A child's radio-controlled car needs a cover for the battery bay in its belly, 100,000 a year. It may open only with a tool, and its screws must stay with it. Measured from the bay's centre, the opening is 55 mm wide and 59.6 mm long, and its rim is 58 × 62.8 mm outside. Threaded M2.5 inserts sit at ±34.8 mm on the long centre line, above recesses 14.6 mm wide and 1.5 mm deep that end at ±38.5 mm. The screws are M2.5 × 9, waisted to 1.8 mm for the first 5.5 mm under the head. An 85 g pack, 58 mm long and 15 mm thick with fully rounded ends, lies on the cover. A hard landing presses it down with about 40 N.

The two screws alone hold the door against the pack, so it works as a beam 69.6 mm long. The pack's flat is 43 mm long, so 40 N bends the door with 20 × 34.8 − 20 × 10.75 = 481 N·mm. A 1.5 mm plate of ABS 57.2 mm wide then sees about 31 MPa at its grip grooves, still below its yield. The thickness also brings the tabs flush in their recesses.

The screw holes are 2.05 mm. The 2.5 mm thread is driven through once; after that the 1.8 mm waist turns freely and the thread can't fall back.

Two ribs, 2 mm high, enter the bay with 0.2 mm to spare at each end and locate the door before the screws catch. They stand beneath the rounded ends of the pack, so they take no room from it. Five shallow grooves outside give a fingertip some grip.

The plate is injection moulded, with all features drawn straight out.

The part in build123d (millimetres):

```python
"""Battery door."""

import math
from build123d import *

DRAFT = 1
BAY_X, BAY_Y, BAY_SIDE, BAY_END = 27.5, 29.8, 29, 31.4
DOOR_SCREW_Y = 34.8
DOOR_T = 1.5
DOOR_TAB = 14
DOOR_HOLE = 2.05


def drafted(sketch, z0, z1, draft=DRAFT):
    """A plan that stands at z0, drawn out to z1 and narrowing on the way."""
    with BuildPart() as block:
        with BuildSketch(Plane.XY.offset(z0)):
            add(sketch)
        extrude(amount=abs(z1 - z0), taper=draft)
        if z1 < z0:
            mirror(about=Plane.XY.offset(z0), mode=Mode.REPLACE)
    return block.part


def pad(xs, ys, z0, z1, r=0, draft=DRAFT):
    """A block or pocket that spans xs and ys at z0 and narrows toward z1; a negative draft widens it."""
    grow = max(-2 * abs(z1 - z0) * math.tan(math.radians(draft)), 0)
    with BuildSketch() as plan:
        with Locations((sum(xs) / 2, sum(ys) / 2)):
            Rectangle(abs(xs[1] - xs[0]) + grow, abs(ys[1] - ys[0]) + grow)
    block = drafted(plan.sketch, *((z1, z0) if draft < 0 else (z0, z1)), abs(draft)).solid()
    return block.fillet(r, [e for e in block.edges() if abs(e.tangent_at().Z) > 0.1]) if r else block


with BuildPart() as door:
    with BuildSketch():
        RectangleRounded(2 * BAY_SIDE - 0.8, 2 * BAY_END - 0.4, 1.5)
        RectangleRounded(DOOR_TAB, 2 * DOOR_SCREW_Y + 6.8, 1.5)
        with Locations((0, -DOOR_SCREW_Y), (0, DOOR_SCREW_Y)):
            Circle(DOOR_HOLE / 2, mode=Mode.SUBTRACT)
    extrude(amount=DOOR_T)
    with BuildSketch():  # grip
        with GridLocations(0, 4, 1, 5):
            SlotOverall(24, 1.6)
    extrude(amount=0.4, mode=Mode.SUBTRACT)
    add([pad((2 - BAY_X, BAY_X - 2), (s * (BAY_Y - 1.4), s * (BAY_Y - 0.2)), DOOR_T, DOOR_T + 2) for s in (-1, 1)])  # locate it in the bay

result = door.part
```
